- This lid closes a small power distribution box at the back of a drone's spray tank, where it is splashed and hosed down.
- Datum: centre of the circuit board's top face, z up.
- Box rim: 88 x 70 mm outside, 2 mm wide, corner radius 5, at z = 5.9. A 1.5 mm rubber gasket lies on it and should be squeezed by a fifth. It also grips the sockets, and has a 9 mm hole over each post.
- The board, 1.6 mm thick, lies loose on four posts at (±36.5, ±27.5). It has 3.2 mm holes there, over 2.4 mm pilot holes 7.5 mm deep. The lid must hold it down.
- Sockets, 12 mm high, must stay reachable: 12.8 x 9.8 mm at (32, 0), (20, -21) and (-20, -21); 8.4 x 11 mm at (-20, 21).
- 48 V, up to 6 A; steady vibration.
- 5,000 a year.

One set of screws should do both jobs: squeeze the gasket and clamp the board. The lid is a 2 mm plate of flame-retardant PC-ABS with four wells moulded into its corners and a skirt round its edge.

Each well is 9.4 mm across and reaches 7.1 mm down onto the board. With the wells seated, the plate's underside is 7.1 mm above the board and 1.2 mm above the rim, so at the wells a 2 mm gasket is squeezed by 0.8 mm however hard the screws are driven. The well's floor is 1.6 mm thick. A 2.9 x 9.5 tapping screw passes floor and board and bites about 6 mm into the post, with its head sunk in the 6.6 mm well.

The socket windows are 0.8 mm larger than the sockets on every side. The gasket does the sealing there, so the lid need not fit closely and cannot push a socket sideways.

A flat plate would not seal along its sides. Between the wells, up to 73 mm apart, solid rubber squeezed by a fifth pushes back with about 1.6 N per mm of rim (4 MPa x 0.2 x 2 mm). That is enough to bow a flat plate by 2 mm, so it would lift and leave the gasket almost unsqueezed midway. The skirt stiffens the edge. It runs all round, 1.5 mm thick and 8 mm deep, 0.4 to 0.5 mm clear of the box, and makes the lid 92 x 74 mm.

The skirt alone is not enough: solid rubber could still bow the lid by some 0.8 mm, and a 1.5 mm gasket has only 0.3 mm of squeeze to lose. So I ask the gasket's designer for soft closed-cell foam rubber, 2 mm thick instead of 1.5. It is to be stuck to the lid, since foam is too soft to hold on to the sockets by itself, and its windows are to be 0.5 mm smaller than the sockets on every side, so that it presses on them. Squeezed to 1.2 mm, it pushes back with only about 0.2 N per mm (0.1 MPa x 2 mm). The bow then stays near 0.1 mm, and midway the gasket is still squeezed by 0.7 mm, about a third. That is more than the fifth asked of solid rubber, and foam needs it to keep water out.

Water can also creep from the open wells past the screws to the live board. So each screw is driven onto a bead of neutral-cure silicone under its head, of the alkoxy kind, which is safe on PC-ABS. It gets a fresh bead whenever the lid has been off.

The part in CadQuery (millimetres):

```python
"""Payload hub lid. z = 0 is the underside of the box; the board's top face is at z = 11.1."""

import cadquery as cq

SQUEEZE = 0.4  # of the foam gasket, at the wells
HUB_LONG = 88
HUB_WIDE = 70
HUB_HIGH = 17
HUB_WALL = 2
HUB_GASKET = 2  # soft closed-cell foam, stuck to the lid
HUB_BOARD_Z = 9.5
HUB_SCREWS = (36.5, 27.5)
SOCKET_ROW = 21
SPRAY_SOCKETS = {"J2": (32, 0, "2x03"), "J3": (20, -SOCKET_ROW, "2x03"), "J4": (-20, -SOCKET_ROW, "2x03"), "J5": (-20, SOCKET_ROW, "1x04")}  # 48 V on six pins, 12 V on four
SOCKET_BODY = {"XT30": (10.2, 5.2), "1x04": (8.4, 11), "2x03": (12.8, 9.8), "2x04": (12.5, 11.8)}  # sealed JST JWPF headers, except the XT30
BOARD_THICK = 1.6
SKIRT_WALL = 1.5
SKIRT_DEEP = 8
SKIRT_PLAY = 0.5  # between box and skirt, at the skirt's mouth


def four(x, y):
    return [(x, y), (-x, y), (-x, -y), (x, -y)]


def pad(width, height, r, grow, at, length, draft):
    """Extrudes a rounded rectangle, grown on every side; it narrows toward the end."""
    outline = cq.Sketch().rect(width + 2 * grow, height + 2 * grow).vertices().fillet(r + grow)
    return cq.Workplane("XY", origin=at).placeSketch(outline).extrude(length, taper=draft)


HUB_WELL = HUB_BOARD_Z + BOARD_THICK + 1.6  # the lid's screws bear here, each on a bead of silicone
HUB_LID_Z = HUB_HIGH + HUB_GASKET * (1 - SQUEEZE)


def hub_lid(sockets):
    """A lid with a window for each socket; four wells press the board onto the box's bosses, and a skirt keeps the edge from bowing between them."""
    top = HUB_LID_Z + HUB_WALL
    mouth = (0, 0, HUB_LID_Z - SKIRT_DEEP)
    screws = four(*HUB_SCREWS)

    lid = pad(HUB_LONG, HUB_WIDE, 5, SKIRT_PLAY + SKIRT_WALL, mouth, SKIRT_DEEP + HUB_WALL, 1)
    lid = lid.cut(pad(HUB_LONG, HUB_WIDE, 5, SKIRT_PLAY, mouth, SKIRT_DEEP, 1))

    bosses = (
        cq.Workplane("XY", origin=(0, 0, HUB_LID_Z))
        .pushPoints(screws)
        .circle(9.4 / 2)
        .extrude(-(HUB_LID_Z - HUB_BOARD_Z - BOARD_THICK), taper=2)
    )
    wells = (
        cq.Workplane("XY", origin=(0, 0, top))
        .pushPoints(screws)
        .circle(6.6 / 2)
        .extrude(-(top - HUB_WELL), taper=2)
    )
    holes = cq.Workplane("XY").pushPoints(screws).circle(3.2 / 2).extrude(top)
    lid = lid.union(bosses).cut(wells).cut(holes)

    for x, y, kind in sockets.values():
        lid = lid.cut(pad(*SOCKET_BODY[kind], 1.2, 0.8, (x, y, top), -HUB_WALL, 2))
    return lid


result = hub_lid(SPRAY_SOCKETS)
```
